When a small twin-screw boat goes astern, each propeller pulls its 2 mm shaft aft with up to 2 N, and something on the shaft must pass this pull through a nylon washer, 5 mm across, to the front bearing. Between the washer and the motor's coupling, which is 9 mm across, there are 8 mm of shaft free. The fitter sets the end float to 0.1 mm with a feeler gauge and must be able to undo the part again for service; it turns at 4,000 rpm in a dry but damp-prone motor room, and 10 are needed a year.

Setting a float of 0.1 mm rules out a fixed shoulder or a clip in a groove; the stop has to slide and then lock. A plain ring with one M2 set screw does both.

Its outside diameter of 8 mm follows from the screw: 3 mm of thread on one side of a 2 mm shaft puts a 3 mm set screw flush with the surface, so nothing sticks out as it spins. It also covers the whole washer. The length of 5 mm leaves 1.5 mm of brass on each side of the thread, and 3 mm of free shaft before the coupling.

The bore is reamed to 2.03 mm, so the collar slides by hand yet sits square. Brass turns and taps cleanly and doesn't rust. It is turned and reamed first, then drilled and tapped across in a jig. That raises a burr in the bore, which has only 0.03 mm of play on the shaft, so the reamer is run through once more by hand at the end. Outer edges are chamfered 0.3 mm.

The part in FreeCAD (millimetres):

```python
"""Shaft collar."""

import FreeCAD as App
import Part
from FreeCAD import Vector

UP = Vector(0, 0, 1)
PORT = Vector(1, 0, 0)
M2 = 2
BUSH_BORE = 2.03
COLLAR_D = 8
COLLAR_L = 5


def peg(x, y, z, toward, d, length):
    """A cylinder from a point."""
    return Part.makeCylinder(d / 2, length, Vector(x, y, z), toward)


collar = peg(0, 0, 0, UP, COLLAR_D, COLLAR_L)
rims = [e for e in collar.Edges if isinstance(e.Curve, Part.Circle)]
collar = collar.makeChamfer(0.3, rims)
collar = collar.cut(peg(0, 0, -1, UP, BUSH_BORE, COLLAR_L + 2))
collar = collar.cut(peg(0, 0, COLLAR_L / 2, PORT, M2, COLLAR_D))

result = collar
Part.show(result)
```
